On the right flank of a robot's forearm a small belt drive stands in the open. It needs a cover that keeps glue drips out and fingers off, and that comes off for belt changes.

Positions run back from the wrist's bend axis and up from the forearm's middle; heights run out from the flank.

- Flat land: radius 39 mm round the axis, reaching 140 mm back, 77 mm wide there.
- Reducer on the axis: 62 mm across, 12.5 mm high; its shaft ends at 25.5 mm.
- Motor shaft 96 mm back, ending at 25 mm; both pulleys 26 mm across.
- Motor plate round that shaft: 44 mm along, 64 mm across.
- M3 threads, 8 mm deep, at (127, ±24) and (50, ±27).
- The forearm swings close to other links, so keep it low.
- 120 a year, painted to match.

At 120 a year a mould would not pay, so the cover is sintered from PA12 powder and painted. It is a shell with 2.5 mm walls, whose outline follows the land 1.5 mm inside its edge.

The reducer's shaft sets the height. The cover is 29 mm high and 26.5 mm deep inside, which leaves 1 mm over the shaft's end. The flanks lean in by 3°, and the outer edge is rounded to 7 mm, so that it passes other links without a sharp corner.

Four bosses stand clear of motor plate, reducer and belt. Each has a 4 mm floor under a 6.3 mm well, so an M3 x 10 screw enters its thread by 6 mm and its head lies sunk.

The screw feet touch the land, while the rim stops 0.8 mm short of it. A soft bead 1 mm thick, poured on the rim, is squeezed to that gap. The feet take the screw force, so the bead isn't crushed as long as the feet hold. Each is a ring 5.5 mm across round a 3.4 mm hole, or 14.7 mm². At the usual 1.2 N m an M3 screw pulls with about 2000 N, which is 136 MPa on the foot, and PA12 yields near 45 MPa. So tighten these screws to 0.2 N m only, which gives about 330 N and 23 MPa, and secure them with medium thread locker.

The part in build123d (millimetres):

```python
"""Right forearm cover. X runs forward along the forearm, with the wrist's bend axis at X = 290, Z = 0; Z is up, and the cover rises from the flank at Y = 0 toward -Y."""

import functools
import math
from build123d import *

FOREARM = 290
DRAFT = 1.5  # degrees; the cover's flanks lean in by twice this
COVER_WALL, GASKET_GAP, GASKET_T = 2.5, 0.8, 1  # a cover stands on its screw feet, and squeezes the bead on its rim to the gap
FORE_COVERS = (29, 21)
FORE_OUTLINE = [(FOREARM, 0, 37.5), (168, 20, 17), (168, -20, 17)]
FORE_SCREWS = [(163, -24), (163, 24), (240, -27), (240, 27)]
BOSS_FLOOR, WELL_ROOM = 4, 0.8  # under a cover's screws, and round their heads


def hull(circles, inset=0.0):
    """The outline that a band takes round circles (x, y, radius), listed anticlockwise."""
    runs = []
    for (x0, y0, r0), (x1, y1, r1) in zip(circles, [*circles[1:], circles[0]]):
        out = math.atan2(y1 - y0, x1 - x0) - math.acos((r0 - r1) / math.hypot(x1 - x0, y1 - y0))
        runs.append(out)
    edges = []
    for k, (x, y, r) in enumerate(circles):
        come, go, (nx, ny, nr) = runs[k - 1], runs[k], circles[(k + 1) % len(circles)]
        on = lambda a, x=x, y=y, r=r: Vector(x + (r - inset) * math.cos(a), y + (r - inset) * math.sin(a))
        edges += [Edge.make_three_point_arc(on(come), on(come + (go - come) % math.tau / 2), on(go)), Edge.make_line(on(go), on(go, nx, ny, nr))]
    return Wire(edges)


def crown(circles, height, radius, wall=0.0):
    """A cover's shape, from Y = 0 toward -Y: it leans in a little and ends in a round edge; with wall, its inside."""
    with BuildPart() as shape:
        with BuildSketch(Plane.XZ):
            add(Face(hull(circles, wall)))
        extrude(amount=height - wall, taper=2 * DRAFT)
        fillet(shape.edges().group_by(Axis.Y)[0], radius - wall)
    return shape.part


def turned(profile, at=Location()):
    """A solid of revolution about Z through points (diameter, z)."""
    return Solid.revolve(Face(Wire.make_polygon([(d / 2, 0, z) for d, z in profile])), 360, Axis.Z).moved(at)


def rod(d, z0, z1, at=Location()):
    return Solid.make_cylinder(d / 2, z1 - z0, Plane.XY.offset(z0)).moved(at)


def block(x0, x1, y0, y1, z0, z1):
    return Solid.make_box(x1 - x0, y1 - y0, z1 - z0, Plane((x0, y0, z0)))


CLEARANCE = {3: 3.4, 4: 4.5, 5: 5.5, 6: 6.6, 8: 9, 10: 11}
HEAD_D = {3: 5.5, 4: 7, 5: 8.5, 6: 10, 8: 13, 10: 16}


def bosses(spots, screw, height, frame=Location()):
    """Screw bosses (x, y, foot) inside a cover, and their holes with wells for the heads."""
    well = HEAD_D[screw] + WELL_ROOM
    solid = [rod(well + 3, foot, height, frame * Pos(x, y)) for x, y, foot in spots]
    holes = [turned([(0, foot - 1), (CLEARANCE[screw], foot - 1), (CLEARANCE[screw], foot + BOSS_FLOOR), (well, foot + BOSS_FLOOR), (well, 60), (0, 60)], frame * Pos(x, y)) for x, y, foot in spots]
    return solid, holes


def rim_gap(points, screw, frame):
    """What a cover's rim gives up to its gasket: a thin layer, less the feet of the screws."""
    return block(-400, 400, -400, 400, GASKET_GAP - GASKET_T, GASKET_GAP).cut(*(rod(HEAD_D[screw], -1, 2, Pos(p)) for p in points)).moved(frame)


@functools.cache
def side_cover(outline, height, radius, spots, screw, side):
    """A crowned cover on the right (-1) or left flank, its feet on Y = 0."""
    solid, holes = bosses(spots, screw, height - 1.5, Plane.XZ.location)
    outside, inside = crown(outline, height, radius), crown(outline, height, radius, COVER_WALL)
    with BuildPart() as cover:
        add(outside)
        add(inside.cut(*solid), mode=Mode.SUBTRACT)
        add(holes, mode=Mode.SUBTRACT)
        add(rim_gap([spot[:2] for spot in spots], screw, Plane.XZ.location), mode=Mode.SUBTRACT)
        if side > 0:
            mirror(about=Plane.XZ, mode=Mode.REPLACE)
    return cover.part


side = -1

result = side_cover(tuple(FORE_OUTLINE), FORE_COVERS[side > 0], 7, tuple((*p, 0) for p in FORE_SCREWS), 3, side)
```
